- Closes the fork in which a robot's arm swings sideways, and supports the free end of the drive inside.
- Datum: x outward from the shoulder, y along the swing axis, z up. The axis lies at x 95, z 0.
- Drive: end face at y = 33, with a 15 mm trunnion out to y = 39. A 15 × 24 × 5 mm ball bearing runs on it.
- Fork base: seat at y = 39, x 14 to 24, z ±19, with M4 threads at x 19, z ±5.5 and 5 mm dowels at z ±14.
- The arm's cover turns out to y = 36.5, with a 48 mm hole round the axis.
- The outer cap rests at y = 45 on M3 screws at x 42, z ±11.
- A 4 mm cable passes outward near x 46 and enters the drive through its hollow trunnion. That end is plugged in first, so the plug on the other end, 10.2 × 5.2 mm, must pass the cheek. The cable's clip takes an M4 screw at x 66, z 10.
- Bearing load up to 1.3 kN along z.
- 100 a year.

The turning cover and the outer cap leave a plate from y = 39 to 45, so it is 6 mm thick. The bearing lies further in, so a 46 mm boss reaches through the cover's 48 mm hole to y = 34, 1 mm from the drive. The bearing fills the boss's 5 mm depth and stops against a lip with a 21 mm hole.

The load tries to turn the cheek on its seat: 1.3 kN × 76 mm = 99 N m. Dowels 28 mm apart take 3.5 kN each, about 120 MPa on 5 × 6 mm of metal, so I choose 7075-T6. The two M4 screws only clamp.

The plate widens from 38 mm at the seat to 48 mm round the bearing. The cable slot, 22 × 9 mm, lies on the centreline, where bending stress is least. It is milled from plate, with the bearing seat bored and the dowel holes reamed to 0.02 mm position.

The part in build123d (millimetres):

```python
"""Shoulder cheek."""

import math
from collections import namedtuple
from build123d import *

SHOULDER_X = 123
ARM_X = 218
SHOULDER_OUT = ARM_X - SHOULDER_X
PITCH = {2: 0.4, 3: 0.5, 4: 0.7, 5: 0.8, 6: 1, 8: 1.25}
CLEARANCE = {2: 2.4, 3: 3.4, 4: 4.5, 5: 5.5, 6: 6.6, 8: 8.4}
COUNTERBORE = {3: 6.4, 4: 7.6, 5: 9.5, 6: 11, 8: 15}
LEAD_IN = 0.3
DOWEL_SLIP = 0.02
BALL_BOND = 0.02
CLIP_T = 1.2
CLIP_ARM = 10
COVER_THREAD = 7
NOSE = 1
RING = 8
FLANGE_HEAD = 3.5
ROLLER_W = 8
ROLLER_SECTION = 8
STEP = 1.5
BALL_W = 4
BOARD_T = 1.6
BOARD_LIFT = 3
CAP_TOP = 1.2
OVERHANG = 2
ENCODER_GAP = 1.3
MAGNET_T = 1
BOLTS = 6
RING_BACK = NOSE + RING
Bearing, Plug = namedtuple("Bearing", "name bore od width"), namedtuple("Plug", "width height length")
B6702 = Bearing("6702", 15, 21, BALL_W)
B6802 = Bearing("6802", 15, 24, 5)
SLIM = Plug(6.6, 3.2, 5)


class Module:
    """One size of joint module, and the stations along its axis that follow from its parts. With a core, only housing and flange are its own."""

    def __init__(self, core=None, **sizes):
        self.sizes, self.core = (core.sizes if core else dict(head=FLANGE_HEAD, rows=1, cup_holes=BOLTS, nose=RING_BACK, trunnion_top=CAP_TOP, trunnion_bore=10)) | sizes, core or self
        self.__dict__.update(self.sizes)
        self.journal, self.ball_seat, self.extra = self.ball.bore, self.ball.od + BALL_BOND, self.length - self.core.length
        self.roller_od = self.roller + 2 * ROLLER_SECTION
        self.flange, self.seal, self.inner_seal, self.clamp = self.roller + 6, self.roller + 12, self.tube + 3, self.register - 2
        self.roller_end = self.head + self.rows * ROLLER_W
        self.cup_start = self.roller_end + self.disc
        self.cup_end, self.boss_end = self.cup_start + self.cup, self.cup_start + self.boss_t
        self.spline_start, self.wave_start = self.cup_end - self.spline, self.cup_end - self.spline + 2
        self.front_ball = self.cup_end + STEP
        self.rotor_start = self.front_ball + BALL_W + STEP
        self.stack_start = self.rotor_start + OVERHANG
        self.rotor_end = self.stack_start + self.stack + OVERHANG
        self.rear_ball = self.rotor_end + 0.5
        self.case_end = self.stack_start + self.stack + self.coil + 1
        self.shield_end = max(self.rear_ball + BALL_W + 1, self.case_end + 2)
        self.board_z = self.shield_end + BOARD_LIFT
        self.board_top = self.board_z + BOARD_T
        self.shaft_end, self.tube_end = self.board_z - ENCODER_GAP, self.board_top + ENCODER_GAP + MAGNET_T
        self.room, self.board_hole = self.board + 2, self.tube + 3
        self.port_floor = self.shield_end + 4
        self.post_r = min(self.board - 5, self.motor - 7) / 2
        self.lead_r = (self.motor + self.gap) / 4 - 0.5


SHOULDER = Module(name="shoulder", od=72, length=66, circle=66, screw=3, bolt=60, tie=50, spigot=60, back=61.5, roller=40, pilot=14, tube=10,
                  out_circle=31, out_screw=5, out_seat=7, out_bolt=16, dowel=4, dowel_l=20, gear=20, teeth=50.8, register=60, disc=2, cup=14, spline=8,
                  boss=35, boss_t=2.5, boss_bore=16, cup_circle=26, cup_screw=5, cup_bolt=12, motor=60, stack=10, coil=4.5, gap=43, rim=1.8,
                  rotor=33, wire=1.6, ball=B6702, idler=B6802, board=55, ring=29, plug=SLIM, plug_r=24, port=16)
SHOULDER_HALF = 33
YOKE_HUB, YOKE_BAR, YOKE_R, YOKE_IN, YOKE_OUT, YOKE_SCREW, SHOULDER_CAP_SCREW = 14, 24, 19, 39, 45, 5.5, 11
YOKE_DOWEL = 5
YOKE_DOWEL_AT = 14
X, Y, Z = Vector(1, 0, 0), Vector(0, 1, 0), Vector(0, 0, 1)
CUT = Mode.SUBTRACT


def disc(d, *centres):
    with BuildSketch() as sketch:
        with Locations(*(centres or [(0, 0)])):
            Circle(d / 2)
    return sketch.sketch


def oblong(w, h, r=0, *centres, angle=0):
    with BuildSketch() as sketch:
        with Locations(*(centres or [(0, 0)])):
            if 2 * r >= min(w, h):
                SlotOverall(max(w, h), min(w, h), rotation=angle + 90 * (h > w))
            elif r:
                RectangleRounded(w, h, r, rotation=angle)
            else:
                Rectangle(w, h, rotation=angle)
    return sketch.sketch


def belt(wheels):
    """The outline of a belt laid anticlockwise round circles (u, v, r); a negative r is a hollow, 0 a corner."""
    runs = []
    for (u, v, r), (p, q, s) in zip(wheels, wheels[1:] + wheels[:1]):
        way = math.atan2(q - v, p - u) - math.asin((s - r) / math.hypot(p - u, q - v))
        out = Vector(math.sin(way), -math.cos(way))
        runs.append((Vector(u, v) + out * r, Vector(p, q) + out * s))
    with BuildSketch() as sketch:
        with BuildLine():
            for (a, b), (c, _) in zip(runs, runs[1:] + runs[:1]):
                Line(a, b)
                if (c - b).length > 1e-6:
                    TangentArc(b, c, tangent=b - a)
        make_face()
    return sketch.sketch


def pad(axis, start, end, sketch, mode=Mode.ADD):
    """Extrudes a sketch between two stations of an axis. It is drawn in (y, z) for x, (x, z) for y and (x, y) for z."""
    plane, way = {"x": (Plane.YZ.offset(start), X), "y": (Plane.XZ.offset(-start), Y), "z": (Plane.XY.offset(start), Z)}[axis]
    return extrude(plane * sketch, amount=end - start, dir=way, mode=mode)


def pocket(axis, start, end, sketch):
    pad(axis, start, end, sketch, CUT)


def rods(spots, way, d, start, end):
    return [Solid.make_cylinder(d / 2, end - start, Plane(Vector(spot) + way * start, z_dir=way)) for spot in spots]


def drill(spots, way, d, depth, start=0):
    add(rods(spots, way, d, start, depth), mode=CUT)


def tap(spots, way, size, depth):
    """Blind threads, with the core hole three pitches deeper."""
    drill(spots, way, size, depth)
    drill(spots, way, round(size - PITCH[size], 1), depth + 3 * PITCH[size])


def counterbore(spots, way, size, seat, depth):
    """Screw holes from the mating face outward; the heads bear at seat."""
    drill(spots, way, CLEARANCE[size], seat)
    if depth > seat:
        drill(spots, way, COUNTERBORE[size], depth, seat)


def lead_in(spot, way, d, size=LEAD_IN):
    add(Solid.make_cone(d / 2 + size, d / 2, size, Plane(spot, z_dir=way)), mode=CUT)


def on(plane, points, z=0):
    return [plane.from_local_coords((u, v, z)) for u, v in points]


def idler_seat(at, way, m, depth):
    drill([at], way, m.idler.od + BALL_BOND, m.idler.width)
    lead_in(at, way, m.idler.od + BALL_BOND)
    drill([at], way, m.idler.od - 3, depth)


SHOULDER_SPOTS = [(42, -YOKE_OUT, s * SHOULDER_CAP_SCREW) for s in (-1, 1)]


def flipped(spots, x=1, y=1):
    return [(x * u, y * v, w) for u, v, w in spots]


class Clip(namedtuple("Clip", "size plane")):
    """A cable clip on a face: the cable runs along the plane's y over its origin, and the screw stands on its x."""

    def on(self, side):
        return Clip(self.size, Plane(*flipped([self.plane.origin, self.plane.x_dir, self.plane.z_dir], x=side)))

    def screw(self):
        return self.plane.from_local_coords((CLIP_ARM, 0, 0))

    def run(self, *stations):
        """Points of the cable, so far before and behind the clip."""
        return on(self.plane, [(0, v) for v in stations], self.size / 2 + CLIP_T)


SHOULDER_CLIP = Clip(4, Plane((66, YOKE_OUT, 0), Z, Y))


def clip_thread(clip, through=0):
    (drill if through else tap)([clip.screw()], -clip.plane.z_dir, 4, through or COVER_THREAD)


def shoulder_cheek_outline():
    return belt([(YOKE_BAR, YOKE_R, 0), (YOKE_HUB, YOKE_R, 0), (YOKE_HUB, -YOKE_R, 0), (YOKE_BAR, -YOKE_R, 0), (SHOULDER_OUT, 0, SHOULDER.flange / 2 + 1)])


def shoulder_cheek_spots(apart):
    return [((YOKE_HUB + YOKE_BAR) / 2, YOKE_IN, s * apart) for s in (-1, 1)]


face, t = SHOULDER.length + NOSE - SHOULDER_HALF, YOKE_OUT - YOKE_IN
with BuildPart() as cheek:
    pad("y", YOKE_IN, YOKE_OUT, shoulder_cheek_outline())
    pad("y", face, YOKE_IN, disc(SHOULDER.flange, (SHOULDER_OUT, 0)))
    idler_seat((SHOULDER_OUT, face, 0), Y, SHOULDER, YOKE_OUT)
    counterbore(shoulder_cheek_spots(YOKE_SCREW), Y, 4, 4, t)
    drill(shoulder_cheek_spots(YOKE_DOWEL_AT), Y, YOKE_DOWEL + DOWEL_SLIP, t)
    drill(flipped(SHOULDER_SPOTS, y=-1), -Y, 3, t)
    pocket("y", YOKE_IN, YOKE_OUT, oblong(22, 9, 4.5, (46, 0)))  # cable way
    clip_thread(SHOULDER_CLIP, t)

result = cheek.part
```
